Customers bolt their tools to this plate at the end of a robot arm. The tool side follows ISO 9409-1-50-4-M6: Ø63 face, 31.5 mm recess, four M6 on Ø50, and a 6 mm pin hole on the same circle, toward the camera.

Heights are from the tool face. The end module above is Ø85. Its rim lies at 17.15, with a 79 mm recess that is 1 mm deeper. It has four M3 threads on Ø73.5, the first 22.5° from the pin hole, and on that circle at 157.5° a reamed 3 mm hole for a clocking pin, which is pressed into the plate. Angles run counterclockwise from the pin hole, seen from the module.

A Ø67 circuit board hangs in the module with its underside at 16.55 and parts up to 3 mm high below that. Eight lamps at its edge, at height 15.85, must light a translucent ring round the outside, 4.8 mm high.

Tools weigh up to 12 kg, and the last joint's brake slips at 79 N m. Coolant must not get in through the screw holes for the tool. 1,000 a year.

Tool position depends on recess and face running true to the module's pilot, so I turn the flange from 6061 bar and drill the pattern on the mill.

A collar of 78.96 mm enters the module's recess and bears on its floor. Inside the collar is a room 68 mm across with its floor at 13.15, which leaves 3.4 mm under the board. Eight radial 3 mm holes let the lamps shine through the collar. Outside it, a 5 mm gap below the module's rim takes the light ring.

The M6 threads are 9.1 mm deep in blind holes, so coolant cannot pass through them. Between the recess and the room 8.15 mm of metal is left.

The M3 screws go in from the tool side, on the Ø85 rim. It lies 4.5 mm behind the tool face, and their heads are sunk in it, so no tool touches them. The surface can be anodised.

The model, in build123d:

```python
"""Tool flange."""

import math
from collections import namedtuple
from dataclasses import dataclass
from functools import cache
from build123d import *

FLANGE_LENGTH = 113.15  # J5 to the tool face
SLIP = 0.04  # pilots, bonded seats; on the diameter
PRESS = 0.03  # pins in reamed holes: dowels are ground to m6, headed pins are knurled
RUNNING_GAP = 0.5  # between links that turn on each other
LEAD_IN = 0.5
BOARD = 1.6
PITCH = {2: 0.4, 2.5: 0.45, 3: 0.5, 4: 0.7, 5: 0.8, 6: 1, 8: 1, 10: 1.5, 12: 1, 20: 1.5, 23: 1}  # fine from M8 on, but for M10
CLEARANCE = {2.5: 2.9, 3: 3.4, 4: 4.5, 5: 5.5, 6: 6.6, 10: 11}
SINK = 2.24  # ISO 10642 head over its thread
DRILL_POINT = 0.3  # length of a 118 degree point over its diameter
Screws = namedtuple("Screws", "size length count circle", defaults=[0])
Bore = namedtuple("Bore", "at along d depth tap tap_depth sink ream flat", defaults=[0, 0, 0, 0, False])


@dataclass(frozen=True)
class Neck:
    """The socket on which two links meet: the other link's spigot enters it, a diamond pin clocks it, and a band hides the radial screws."""

    d: float  # the link's outside at the seam
    length: float
    outside: float
    bore: float
    seat: float  # where the bore ends in a shoulder, from the neck's root
    screws: Screws
    pin: tuple  # the diamond pin, half in the shoulder and half in the spigot

    @property
    def screw_z(self):
        """The middle of the overlap, unless the countersink would break the neck's end there."""
        return min((self.length + max(self.seat, 0)) / 2, self.length - 0.6 - SINK * self.screws.size / 2)

    @property
    def mouth_r(self):
        return self.bore / 2 - self.pin[0] - 2.5

    @property
    def back(self):
        """Where the shoulder ends inside the link."""
        return min(-3, self.seat - 7)


@dataclass(frozen=True)
class Drive:
    """One size of joint. Its frame has z along the axis, from the bright ring toward the cap, and x toward the port."""

    name: str
    neck: Neck  # of the link that its output flange carries
    ring_width: float
    barrel_d: float
    crown_d: float
    height: float
    port_z: float
    rim: tuple  # height of the housing's slanted rim, at the back and at the port
    cap_rim: tuple
    cap_edge: float
    dish_d: float
    wall: float
    room_r: float
    gear: int
    ratio: int
    gear_d: float
    spline_d: float
    pitch_d: float
    spline_width: float
    roller_width: float
    brim: float
    plate: float
    gear_screws: Screws
    output_screws: Screws
    bearing: tuple  # name, bore, outside, width
    retainer: tuple  # in a DIN 472 groove under the fixed bearing: groove, its width, the ring's thickness and width
    support: tuple  # the bearing that steadies the centre tube's encoder end
    tube_bore: float
    input_bore: float  # of the wave generator
    stator_d: float
    rotor_d: float
    magnet_bore: float
    iron: float
    winding: float
    lead_d: float  # the way by which the motor's leads pass the ledge
    posts: Screws  # of the cap, on its pillars
    pillar: int
    mounts: Screws  # of the brake; the boards' standoffs stand on the same circle
    mount_turn: float  # from a pillar on to a brake screw, and back to a standoff
    standoffs: tuple
    seat_d: float  # of the slip clutch and the motor's encoder ring
    circlip: tuple  # DIN 471: groove, thickness, width
    clutch_r: float
    lining: float
    preload: int  # N on the friction discs
    ratchet_r: float
    guide_r: float
    engaging_r: float
    disc_r: float
    pivot_x: float
    plunger_x: float
    track_r: float  # of the encoders
    bundle: float  # the wires through the centre tube
    fuse: float  # A, in the feed to the next joint
    rated: float
    peak: float
    speed: float
    motor: str
    amps: float
    grams: dict

    def __hash__(self):
        return hash(self.name)

    def __post_init__(self):
        size = vars(self)
        size["foot_z"] = self.neck.length + RUNNING_GAP
        size["hub_z"] = self.neck.seat - 5.5
        size["spline_z"] = self.neck.length - 1
        size["roller_z"] = self.spline_z + self.spline_width
        size["brim_z"] = self.roller_z + self.roller_width
        size["plate_z"] = self.brim_z + self.brim
        size["shoulder_z"] = self.plate_z + self.plate
        size["lower_bearing_z"] = self.spline_z - self.bearing[3]
        size["washer_z"] = self.lower_bearing_z - WAVE_WASHER
        size["shaft_z"] = self.shoulder_z - BEARING_LIP
        size["upper_bearing_z"] = self.shaft_z - self.bearing[3]
        size["plate_hub_z"] = self.upper_bearing_z - self.retainer[1] - 1.5 * (self.retainer[0] - self.bearing[2])
        size["iron_z"] = self.shoulder_z + 1 + self.winding
        size["iron_top"] = self.iron_z + self.iron
        size["ledge_z"] = self.iron_top + self.winding + 1
        size["deck_z"] = self.ledge_z + GUIDE_RING
        size["engaging_z"] = self.deck_z + SPRING_FITTED  # released
        size["lever_z"] = self.deck_z + 9.4
        size["pivot_z"] = self.deck_z + 4.8
        size["solenoid_z"] = self.lever_z + LEVER_SHEET + PLUNGER_OUT
        size["ratchet_z"] = self.engaging_z + ENGAGING_PLATE + STOP_PIN_OUT + BRAKE_CLEARANCE
        size["disc_z"] = self.ratchet_z - self.lining - FRICTION_DISC
        size["clutch_z"] = self.disc_z - RESILIENT_PLATE - CLUTCH_SHIM
        size["circlip_z"] = self.ratchet_z + RATCHET + self.lining + FRICTION_DISC
        size["motor_ring_z"] = self.circlip_z + self.circlip[1]
        size["shaft_top"] = self.motor_ring_z + ENCODER_RING
        size["support_z"] = self.clutch_z - 2.5 - self.support[3]
        size["tube_d"] = self.support[1]
        size["shaft_bore"] = self.tube_d + 1.5
        size["encoder_z"] = self.ledge_z + self.standoffs[0]
        size["disc_hub"] = round(self.encoder_z - DISC_READER - DISC_GAP - self.motor_ring_z, 1)
        size["output_ring_z"] = self.encoder_z + BOARD + READ_GAP
        size["tube_top"] = self.output_ring_z + ENCODER_RING
        size["driver_z"] = self.encoder_z + BOARD + self.standoffs[1]
        size["boss_z"] = self.ledge_z + self.pillar
        size["board_r"] = self.room_r - 1
        size["post_angles"] = [(k + 0.5) * 360 / self.posts.count for k in range(self.posts.count)]
        size["brake_angle"] = 360 / self.posts.count  # where the solenoid stands
        size["lead_angle"] = -self.brake_angle  # where the motor's leads come up


WAVE_WASHER = 1.5
BEARING_LIP = 3.5  # the motor plate's shoulder over the fixed bearing
RESILIENT_PLATE = 5
CLUTCH_SHIM = 1  # under the slip clutch's wave spring; chosen from 0.1 to 2 on the bench
FRICTION_DISC, LEVER_SHEET = 0.76, 0.91
GUIDE_RING = 4.76
ENGAGING_PLATE = 3.04
RATCHET = 1.9
BRAKE_CLEARANCE = 0.9  # from the stop pin to the ratchet, released
SPRING_FITTED = 2.4
STOP_PIN_OUT = 3.4
PLUNGER_OUT = 8.4
ENCODER_RING = 3.5
READ_GAP = 1.6
DISC_READER, DISC_GAP = 1.05, 0.65  # the optical reader's height under the encoder board, and its gap to the motor's code disc with the rotor on its shoulder
SMALL = Drive(
    "Small", Neck(85, 11.5, 81, 74, 4, Screws(3, 10, 8), (3, 8)), ring_width=4,
    barrel_d=90, crown_d=82, height=114, port_z=55, rim=(60, 100), cap_rim=(74, 104), cap_edge=5, dish_d=58, wall=4, room_r=39.5,
    gear=17, ratio=100, gear_d=80, spline_d=60, pitch_d=43, spline_width=6, roller_width=15, brim=2, plate=3,
    gear_screws=Screws(3, 25, 12, 74), output_screws=Screws(3, 20, 16, 54), bearing=("6805", 25, 37, 7), retainer=(39, 1.6, 1.5, 3.2), support=("6703", 17, 23, 4),
    tube_bore=14, input_bore=19, stator_d=64, rotor_d=38, magnet_bore=28, iron=11, winding=3.5, lead_d=9,
    posts=Screws(3, 8, 3, 69), pillar=50, mounts=Screws(3, 12, 3, 70), mount_turn=30, standoffs=(24, 8),
    seat_d=24, circlip=(22.9, 1.2, 3.2), clutch_r=15.5, lining=0.5, preload=80,
    ratchet_r=21, guide_r=21, engaging_r=26.6, disc_r=29, pivot_x=-22, plunger_x=29, track_r=18, bundle=4.5, fuse=4,
    rated=39, peak=54, speed=180, motor="48 V 160 W 0.5 N m", amps=3,
    grams=dict(flexspline=55, outer=200, inner=150, spline=60, cam=100, stator=160, magnets=42))
TOOL_Z = SMALL.port_z - FLANGE_LENGTH
MODULE_HEIGHT = 41
LIGHT_RING_ROOM = 5
MODULE_PILOT = 79
LAMPS = 8
LAMP_Z = -42.3
FLANGE_RIM_Z, FLANGE_FLOOR_Z, FLANGE_ROOM = TOOL_Z + 4.5, -45, 68
MODULE_SCREWS, MODULE_SCREW_TURN = Screws(3, 16, 4, 73.5), 22.5
MODULE_PIN, MODULE_PIN_ANGLE = (3, 8), 157.5  # clocks the flange
TOOL_FACE_D, TOOL_RECESS, TOOL_RECESS_DEPTH, TOOL_PIN = 63, 31.5, 5, 6  # ISO 9409-1-50-4-M6
TOOL_SCREWS = Screws(6, 12, 4, 50)


def polar(r, angle, z=0.0):
    return Vector(r * math.cos(math.radians(angle)), r * math.sin(math.radians(angle)), z)


def angles(count, half_step=False):
    return [(k + 0.5 * half_step) * 360 / count for k in range(count)]


def circle_of(screws, z, half_step=False):
    return [polar(screws.circle / 2, a, z) for a in angles(screws.count, half_step)]


def corners(points):
    """The points of an outline; a third number breaks that corner by a chamfer."""
    flat, out = [Vector(p[0], p[1]) for p in points], []
    for k, point in enumerate(points):
        near = (flat[k - 1], flat[(k + 1) % len(flat)]) if len(point) > 2 else ()
        out += [flat[k] + (other - flat[k]).normalized() * point[2] for other in near] or [flat[k]]
    return out


def half_section(*points, on=Plane.XY):
    """A sketch of (radius, height) points, to be revolved about the normal of the plane."""
    with BuildSketch(Plane(on.origin, on.x_dir, -on.y_dir)) as sketch:
        with BuildLine():
            Polyline(*corners(points), close=True)
        make_face()
    return sketch.sketch


def tapped(at, along, size, depth, through=0):
    """A tapped hole: drilled three pitches deeper than its thread, or to the depth `through`."""
    pitch = PITCH[size]
    return Bore(Vector(at), Vector(along), round(size - pitch, 2), through or depth + 3 * pitch, size, depth)


@cache
def cutter(d, depth, tap, tap_depth, sink, ream, flat):
    """What drill, tap and countersink take out, from z = 0 along +z."""
    r = (ream or d) / 2
    mouth = [(tap / 2, -1), (tap / 2, tap_depth), (r, tap_depth)] if tap else [(sink / 2, -1), (sink / 2, 0), (r, sink / 2 - r)] if sink else [(r, -1)]
    with BuildPart() as tool:
        revolve(half_section((0, -1), *mouth, (r, depth), (0, depth + (0 if flat else DRILL_POINT * d))), Axis.Z)
    return tool.part


def drilled(bores):
    return [Plane(b.at, z_dir=b.along) * cutter(*b[2:]) for b in bores]


def module_screw_points(z):
    return [polar(MODULE_SCREWS.circle / 2, a + MODULE_SCREW_TURN, z) for a in angles(MODULE_SCREWS.count)]


def module_pin_bore(way, fit):
    return Bore(polar(MODULE_SCREWS.circle / 2, MODULE_PIN_ANGLE, PILOT_Z), Vector(0, 0, way), MODULE_PIN[0] - 0.2, MODULE_PIN[1] / 2 + 1, ream=MODULE_PIN[0] + fit)


PILOT_Z = 1 - MODULE_HEIGHT


def tool_flange_bores():
    up = Vector(0, 0, 1)
    bores = [tapped(p, up, TOOL_SCREWS.size, 9.1, through=10.8) for p in circle_of(TOOL_SCREWS, TOOL_Z, True)]
    bores += [Bore(Vector(TOOL_SCREWS.circle / 2, 0, TOOL_Z), up, TOOL_PIN - 0.2, 7, ream=TOOL_PIN)]
    for p in module_screw_points(FLANGE_RIM_Z):
        bores += [Bore(p, up, CLEARANCE[MODULE_SCREWS.size], PILOT_Z - FLANGE_RIM_Z + 1), Bore(p, up, 6, MODULE_SCREWS.size + 0.2, flat=True)]
    return bores


def lamp_bores():
    return [Bore(polar(MODULE_PILOT / 2, a, LAMP_Z), polar(-1, a), 3, 6.5) for a in angles(LAMPS)]


@cache
def make_tool_flange():
    """ISO 9409-1-50-4-M6; the lamps shine through its collar into the light ring.
    The tool face looks down and lies at z = -58.15, so a height from it is z + 58.15; x points to the pin hole."""
    r, collar, seat = SMALL.neck.d / 2, (MODULE_PILOT - SLIP) / 2, -MODULE_HEIGHT - LIGHT_RING_ROOM
    with BuildPart() as flange:
        revolve(half_section(
            (0, TOOL_Z + TOOL_RECESS_DEPTH), (TOOL_RECESS / 2, TOOL_Z + TOOL_RECESS_DEPTH), (TOOL_RECESS / 2, TOOL_Z, LEAD_IN), (TOOL_FACE_D / 2, TOOL_Z, LEAD_IN),
            (TOOL_FACE_D / 2, FLANGE_RIM_Z), (r, FLANGE_RIM_Z, 1.5), (r, seat, 0.3), (collar, seat), (collar, PILOT_Z, 0.3), (FLANGE_ROOM / 2, PILOT_Z, 0.3),
            (FLANGE_ROOM / 2, FLANGE_FLOOR_Z), (0, FLANGE_FLOOR_Z)), Axis.Z)
        add(drilled(tool_flange_bores() + lamp_bores() + [module_pin_bore(-1, -PRESS)]), mode=Mode.SUBTRACT)
    return flange.part


result = make_tool_flange()
```
